Needed: 200,000 a year of one half of a walking toy's hollow foot, the half that takes the screw's head. From the knee pivot, x runs to the toe at 32.9 mm, and the heel pivot lies at x 11.6, y −13.7 mm. The other half brings a 4.2 mm knee pin whose tip reaches 2.35 mm past the parting plane, with a pilot hole for a 2.2 × 8 mm pan-head screw, and a locating peg of 1.9 × 2 mm at x 17, y −2.3 mm. A 2 mm link with a 7.4 mm eye turns on the knee pin, centred on the plane, and swings from −189° to −87°. At the heel a 4 mm pin passes through, and a rocker stands 1.5 mm from the plane, on this half's side of it, which is −z. The toe carries up to 3.4 N in walking and 14 N when the leg is held, on hard floors.

The foot is a lever from two pivots to a toe, and a closed box is the lightest stiff lever. This half is an ABS moulding with a wall of about 1.3 mm, solid at the toe, where it meets the floor. With the other half on, 14 N at the toe bends the section 14 mm behind it with 196 N·mm. At a section modulus of about 48 mm³ that is about 4 MPa.

At the knee a boss takes the pin's tip in a 4.3 mm socket, 1.2 mm deep. The screw's head bears 4.4 mm from the plane, which leaves about 6 mm of its length in the pin. One screw cannot stop the halves from turning on each other, so a 2.1 mm socket takes the peg.

The heel must fit beside the rocker, so the shell runs out there into a flat fin, 1.4 mm thick, with a 4.2 mm bore. A slot in the parting face frees the link's swing. Outside, a raised drop runs from the knee toward the toe.

CAD program (build123d, mm):

```python
"""Foot base 1."""

import cmath
import functools
import math
from bisect import bisect
from itertools import accumulate
from build123d import *

DRAFT = 0.6
LIMB_WALL = 1.3
PLAY, END_PLAY = 0.2, 0.15  # on the diameter of a pivot; at each end of a stack
LEAD_IN = 0.3
PILOT, CLEAR, SINK = 1.75, 2.4, 4.8
SPIGOT = 1.2
KNEE_TO_HEEL, KNEE_TO_TOE, HEEL_TO_TOE = 18, 32.9, 25.3
LINK_T = 2
LINK_W = 4.6
PIN_D = 4.2
EYE_D = 7.4
HEEL_PIN_D = 4.0
SLOT_HALF = LINK_T / 2 + END_PLAY
FIN_HALF, FIN_WEB = 1.4, 1.1
THIGH_ROWS = [(-6.8, 0.4, 2.2, 0.8, 2.2), (-6.5, -0.9, 3.6, 2.3, 2.2), (-5.5, -3.1, 5.9, 4.2, 2.3), (-3.5, -5.1, 8.1, 5.8, 2.5), (0, -6.5, 10.3, 6.9, 2.7),
              (5, -5.6, 12.2, 7.4, 2.8), (10, -3.4, 13.1, 7.7, 2.9), (15, -2.7, 13.2, 7.9, 2.9), (20, -4.2, 12.4, 8.1, 2.9), (25, -7.0, 10.7, 8.2, 2.9),
              (29, -7.9, 8.7, 8.1, 2.8), (32.5, -6.9, 6.6, 7.3, 2.7), (35, -4.7, 4.4, 5.5, 2.5), (36.2, -2.5, 2.2, 3.2, 2.3), (36.6, -1.1, 0.8, 1.1, 2.2)]
THIGH_ROOM = [(-5.5, 0.4, 2.2, 0.8, 2.2), (-5.1, -1.0, 3.7, 2.2, 2.2), (-3.8, -3.1, 6.1, 4.0, 2.4), (0, -5.2, 8.8, 5.6, 2.7), (5, -4.2, 10.8, 6.1, 2.8),
              (10, -2.0, 11.8, 6.4, 2.9), (15, -1.4, 11.9, 6.6, 2.9), (20, -2.8, 11.1, 6.8, 2.9), (25, -5.6, 9.3, 6.9, 2.9), (29, -6.6, 7.2, 6.7, 2.8),
              (32.5, -5.3, 4.9, 5.6, 2.6), (34.7, -2.7, 2.4, 3.1, 2.3), (35.3, -1.1, 0.8, 1.1, 2.2)]
KNEE_BOSS = (6.4, 7.5)
BOSS_RIM = 0.4
DROP_L = 8.8
DROP_RISE = 0.5
FOOT_PEG, PEG_D, PEG_L = (17, -2.3), 1.9, 2  # a peg clocks the two halves of the foot
KNEE_SWING = (-310, -87)
FOOT_ROWS = [(-7.4, -0.9, 0.9, 0.8, 2.1), (-7.0, -2.4, 2.4, 2.3, 2.1), (-5.8, -4.5, 4.5, 4.1, 2.2), (-3.5, -6.3, 6.3, 5.7, 2.3), (0, -7.2, 7.1, 6.3, 2.4),
             (4, -7.2, 6.3, 5.9, 2.5), (8, -7.0, 4.4, 5.2, 2.9), (13, -6.5, 2.3, 4.8, 3.3), (19, -5.8, 1.0, 4.6, 3.6), (25, -4.7, 0.7, 4.4, 3.7),
             (30, -3.4, 1.2, 4.2, 3.6), (32.8, -2.3, 1.4, 3.9, 3.3), (34, -1.6, 0.9, 3.2, 3), (34.6, -0.8, 0.2, 2.2, 2.7)]
FOOT_ROOM = [(-6.1, -0.9, 0.9, 0.8, 2.1), (-5.6, -2.3, 2.3, 2.1, 2.1), (-3.5, -4.8, 4.8, 4.2, 2.3), (0, -5.9, 5.8, 5.0, 2.4), (4, -5.9, 4.9, 4.6, 2.5),
             (8, -5.7, 3.0, 3.9, 2.9), (13, -5.2, 0.9, 3.5, 3.2), (19, -4.5, -0.3, 3.3, 3.2), (25, -3.4, -0.6, 3.1, 3.1), (30, -2.1, -0.1, 2.8, 2.9), (32, -1.4, 0, 2.2, 2.5)]


def section(x, y0, y1, z0, z1, n, slope=0.0, side=0, mid=0.0):
    """An outline across X: y0 to y1 wide at height mid, z0 to z1 high, n 2 for an ellipse and more for fuller. It leans in by slope, the draft."""
    y, half, edges = (y0 + y1) / 2, (y1 - y0) / 2, []
    for high in (z1 - mid, z0 - mid):
        lean = min(slope * abs(high), 0.6 * half)
        turns = [k * math.pi / 400 for k in range(401)]
        rise = [abs(math.sin(t)) ** (2 / n) if 0 < k < 400 else 0 for k, t in enumerate(turns)]
        fine = [Vector(x, y + (half - lean * r) * math.copysign(abs(math.cos(t)) ** (2 / n), math.cos(t)), mid + high * r) for t, r in zip(turns, rise)]
        run = [0, *accumulate((b - a).length for a, b in zip(fine, fine[1:]))]
        spots = [(bisect(run, s := run[-1] * k / 12) - 1, s) for k in range(1, 12)]
        points = [fine[0], *(fine[i] + (fine[i + 1] - fine[i]) * ((s - run[i]) / (run[i + 1] - run[i])) for i, s in spots), fine[-1]]
        ways = [Vector(0, -lean, way * high).normalized() * (run[-1] / 12) for way in (1, -1)]
        edges.append(Edge.make_spline(points, ways, parameters=list(range(13)), scale=False))
    return Wire([edges[side < 0], Edge.make_line((x, y0, mid), (x, y1, mid))] if side else edges)


def even(rows, count):
    """Rows at even steps, on curves that pass through the given ones and never overshoot them."""
    steps = [math.hypot(b[0] - a[0], max(abs(v - u) for u, v in zip(a[1:5], b[1:5]))) for a, b in zip(rows, rows[1:])]
    rates = [[(v - u) / h for u, v in zip(a, b)] for a, b, h in zip(rows, rows[1:], steps)]
    slopes = [rates[0], *([2 * p * q / (p + q) if p * q > 0 else 0 for p, q in zip(a, b)] for a, b in zip(rates, rates[1:])), rates[-1]]
    out = []
    for i in range(count):
        s, k = i * sum(steps) / (count - 1), 0
        while k < len(steps) - 1 and s > steps[k]:
            s, k = s - steps[k], k + 1
        t, h = s / steps[k], steps[k]
        out.append([(1 + 2 * t) * (1 - t) ** 2 * a + t * (1 - t) ** 2 * h * p + t * t * (3 - 2 * t) * b + t * t * (t - 1) * h * q
                    for a, b, p, q in zip(rows[k], rows[k + 1], slopes[k], slopes[k + 1])])
    return out


def body(rows, side=1, past=0.0, count=20, at=Plane.XY):
    """Half of a smooth body along X, through rows of (x, y0, y1, z0, z1, n). It reaches past the parting plane by past."""
    rows = even(rows, count)
    near = [(rows[max(k - 1, 0)], rows[min(k + 1, len(rows) - 1)]) for k in range(len(rows))]
    steep = [min(math.hypot(1, max(abs(b[1] - a[1]), abs(b[2] - a[2])) / (b[0] - a[0])), 4) for a, b in near]
    return Solid.make_loft([at * section(*r, math.tan(math.radians(1.5)) * s, side, -side * past) for r, s in zip(rows, steep)])


@functools.cache
def limb(name, grow=0.0):
    """The skin of a half thigh or half foot, or the room in it."""
    rows = {"thigh": THIGH_ROWS, "thigh room": THIGH_ROOM, "foot": FOOT_ROWS, "foot room": FOOT_ROOM}[name]
    middle, length = (rows[0][0] + rows[-1][0]) / 2, rows[-1][0] - rows[0][0]
    rows = [(x + 2 * grow * (x - middle) / length, y0 - grow, y1 + grow, -w - grow, w + grow, n) for x, y0, y1, w, n in rows]
    return body(rows, past=0.3 * ("room" in name), count=24)


def boss(points, d, z0, z1, draft=DRAFT, plane=Plane.XY, mode=Mode.ADD):
    """Round bosses along the plane's normal: d across at z0, and narrowing toward z1."""
    height = abs(z1 - z0)
    tip = d - 2 * height * math.tan(math.radians(draft))
    low, high = (d, tip) if z1 > z0 else (tip, d)
    places = [Plane(plane.from_local_coords((x, y, min(z0, z1))), plane.x_dir, plane.z_dir) for x, y in points]
    add([Solid.make_cone(low / 2, high / 2, height, p) if draft else Solid.make_cylinder(d / 2, height, p) for p in places], mode=mode)


def hole(points, d, z0, z1, draft=0.0, plane=Plane.XY):
    boss(points, d, z0, z1, draft, plane, Mode.SUBTRACT)


def pilot(points, mouth, end, plane=Plane.XY):
    hole(points, PILOT, mouth, end, DRAFT, plane)


def spigot(points, d, root, tip, draft=0.0, plane=Plane.XY, size=LEAD_IN):
    """Pins with a chamfered tip."""
    neck = tip - math.copysign(size, tip - root)
    boss(points, d, root, neck, draft, plane)
    boss(points, d - 2 * abs(neck - root) * math.tan(math.radians(draft)), neck, tip, 45, plane)


def lead_in(points, d, mouth, way, size=LEAD_IN, plane=Plane.XY):
    """Chamfers on the mouths of holes that run on from there, up (1) or down (-1) the plane's normal."""
    hole(points, d + 2 * size, mouth, mouth + way * (size + 0.1), 45, plane)


def recess(points, d, mouth, end, draft=0.0, plane=Plane.XY, size=LEAD_IN):
    """Holes with a chamfered mouth."""
    hole(points, d, mouth, end, draft, plane)
    lead_in(points, d, mouth, math.copysign(1, end - mouth), size, plane)


def swing_slot(pin, angles, reach=13, grow=0.0):
    """The slot in a half shell through which a link leaves its pin."""
    ways = [cmath.rect(1, math.radians(angles[0] + (angles[1] - angles[0]) * k / 6)) for k in range(7)]
    first, last, edge = ways[0], ways[-1], LINK_W / 2 + 0.4 + grow
    corners = [-1j * first * edge, first * (reach - 1j * edge), *[way * reach for way in ways[1:-1]], last * (reach + 1j * edge), 1j * last * edge]
    with BuildSketch(Plane.XY.offset(-1)) as slot:
        Polygon(*[xy(complex(*pin) + c) for c in corners], align=None)
        with Locations(pin):
            Circle(EYE_D / 2 + 0.35 + grow)
    return Solid.extrude(slot.sketch.face(), (0, 0, 1 + SLOT_HALF + grow))


def meet(a, from_a, b, from_b, side):
    """The pin that lies from_a from a and from_b from b, left (1) or right (-1) of the line a to b. Points are complex."""
    span = abs(b - a)
    along = (from_a**2 - from_b**2 + span**2) / (2 * span)
    return a + (b - a) / span * complex(along, side * math.sqrt(from_a**2 - along**2))


def xy(point):
    return point.real, point.imag


FOOT_HEEL = xy(meet(0, KNEE_TO_HEEL, KNEE_TO_TOE, HEEL_TO_TOE, -1))


def pivot_boss(pin, d, face):
    """It passes through the wall, and is drafted both ways from there."""
    spigot([pin], d + 0.15, face - 2.2, face, 1, size=BOSS_RIM)
    boss([pin], d + 0.15, face - 2.2, SLOT_HALF, 1)


def pivot(pin, face, cap, seat):
    """A link's pivot in a pair of half shells: the cap carries the pin, the base takes its tip and the screw's head."""
    if cap:
        spigot([pin], PIN_D, SLOT_HALF, -SLOT_HALF - SPIGOT)
        pilot([pin], -SLOT_HALF - SPIGOT, face - LIMB_WALL)
    else:
        recess([pin], PIN_D + 0.1, SLOT_HALF, SLOT_HALF + SPIGOT)
        hole([pin], CLEAR, SLOT_HALF, seat)
        hole([pin], SINK - 0.2, seat, face + 1, -DRAFT)


KNEE_SEAT = 4.4


@functools.cache
def foot_shell():
    heel_x, heel_y = FOOT_HEEL
    with BuildSketch() as fin:
        Polygon((4, -5), (heel_x - 2.6, heel_y - 2.2), (heel_x + 2.6, heel_y - 2.2), (20, -4), align=None)
    with BuildPart() as shell:
        add(limb("foot"))
        extrude(fin.sketch, amount=FIN_HALF)
        with BuildSketch(Plane.XY.offset(FIN_WEB)):
            add(fin.sketch)
            offset(amount=-1, kind=Kind.INTERSECTION)
            with Locations((heel_x, -7.8)):
                Rectangle(20, 6, align=(Align.CENTER, Align.MIN), mode=Mode.SUBTRACT)
        extrude(amount=1, mode=Mode.SUBTRACT)
        boss([FOOT_HEEL], EYE_D - 0.4, 0, FIN_HALF, 0)
        with BuildPart() as drop:
            with BuildSketch(Plane.XY.offset(3)):
                with BuildLine():
                    for way in (-1, 1):
                        ThreePointArc((0, way * 3), (DROP_L / 2, way * 2.3), (DROP_L - 0.3, way * 0.45))
                    ThreePointArc((DROP_L - 0.3, -0.45), (DROP_L, 0), (DROP_L - 0.3, 0.45))
                    Line((0, -3), (0, 3))
                make_face()
            extrude(amount=6)
            add(limb("foot", DROP_RISE), mode=Mode.INTERSECT)
        add(limb("foot room"), mode=Mode.SUBTRACT)
        pivot_boss((0, 0), *KNEE_BOSS)
        add(swing_slot((0, 0), KNEE_SWING, 9), mode=Mode.SUBTRACT)
        recess([FOOT_HEEL], HEEL_PIN_D + PLAY, FIN_HALF, 0)
    return shell.part


cap = False
mirrored = True

with BuildPart() as half:
    add(foot_shell())
    pivot((0, 0), KNEE_BOSS[1], cap, KNEE_SEAT)
    if cap:
        boss([FOOT_PEG], PEG_D, 0, 4, -2)
        spigot([FOOT_PEG], PEG_D, 0, -PEG_L)
    else:
        boss([FOOT_PEG], 5.2, 0, 3.6, 0)
        recess([FOOT_PEG], PEG_D + PLAY, 0, PEG_L + 1)
    if mirrored:
        mirror(about=Plane.XY, mode=Mode.REPLACE)

result = half.part
```
